Inside the sliding block of a belt axis, this part holds one belt end and is drawn along to tighten the belt. Heights are from the middle of the block's chamber, which is 17 wide and 25 high; its corners are bevelled, leaving flats 13 wide and 16 high.

The belt end lies on a toothed strip 22 long. Together they fill heights 4.45 to 8.61 and y = -5.3 to 7.8, and go in from +y. Under the strip, halfway along, a half-round key of 1.9 mm radius runs across. An M4 cap screw (head 7 x 4) pulls from the block's end, 1 mm below the middle, into a second clamp. An M5 set screw then presses from -y.

There are 31 mm of length, of which 5 are needed for tightening. The top of the other belt strand is 9.2 mm below the middle. Pull: 140 N. Quantity: 1,500 a year.

The shape is the same along its whole length except for the key and the screw, so it is sawn from a drawn 6063 section and then milled.

The section is a C, 16.4 mm wide and 19 high. It follows the chamber's upper bevels with little play, so the clamp can slide but not turn. Its underside stays 2.4 mm above the lower strand. The slot is 4.3 mm high and open toward +y. Strip and belt slide in, and the roof keeps the belt from lifting out of its teeth.

A cross groove of 2 mm radius in the slot's floor takes the key, and with it the 140 N. The M4 screw passes a 4.5 mm hole, and its head sinks into a recess 7.6 mm wide and 4.4 deep, so nothing stands out toward the block's end. At 24 mm long the clamp covers the strip and leaves 7 mm of the room free, enough for the tightening.

CAD program (build123d, mm):

```python
"""Tension clamp."""

from build123d import *

HEIGHT = 78
MID = HEIGHT / 2                  # height of pulleys and motor
CARRIAGE_UP = 1                   # middle of the block's chamber above that of the pulleys
CHAMBER_H = 25
CHAMBER_SIDE = 16
CLAMP_L, CLAMP_W = 24, 16.4
CLAMP_LOW = 33.2                  # over the lower strand
CLAMP_SLOT, CLAMP_SLOT_END = (44.4, 48.7), -5.4
TENSION_Z = MID
HEAD_ROOM = 4.4


def across(x, y, z=MID):
    """A plane at a side wall whose z looks toward +y."""
    return Plane((x, y, z), x_dir=(1, 0, 0), z_dir=(0, 1, 0))


IN = (Align.CENTER, Align.CENTER, Align.MIN)


def clamp_outline():
    """Section of a belt clamp: a C, open toward +y, that follows the chamber: (y, z)."""
    w, (low, high) = CLAMP_W / 2, CLAMP_SLOT
    middle = MID + CARRIAGE_UP                                        # of the chamber
    top = middle + CHAMBER_H / 2 - 0.3
    return [(-w + 3, CLAMP_LOW), (w - 3, CLAMP_LOW), (w, CLAMP_LOW + 2), (w, low), (CLAMP_SLOT_END, low), (CLAMP_SLOT_END, high),
            (7, high), (7, top - 1.8), (6.2, top), (-6.2, top), (-w, middle + CHAMBER_SIDE / 2 - 0.3), (-w, CLAMP_LOW + 2)]


def belt_clamp():
    """Along x from its middle; the middle of the block's chamber, from which the brief measures, is at z = 40."""
    with BuildPart() as p:
        with BuildSketch(Plane.YZ.offset(-CLAMP_L / 2)):
            Polygon(*clamp_outline(), align=None)
        extrude(amount=CLAMP_L)
        with Locations(across(0, CLAMP_SLOT_END, CLAMP_SLOT[0])):
            Cylinder(2, CLAMP_W, align=IN, mode=Mode.SUBTRACT)       # groove for the strip's key
    return p.part


with BuildPart() as p:
    add(belt_clamp())
    with Locations(Plane((-CLAMP_L / 2, 0, TENSION_Z), z_dir=(1, 0, 0))):
        Cylinder(2.25, CLAMP_L, align=IN, mode=Mode.SUBTRACT)
        Cylinder(3.8, HEAD_ROOM, align=IN, mode=Mode.SUBTRACT)

result = p.part
```
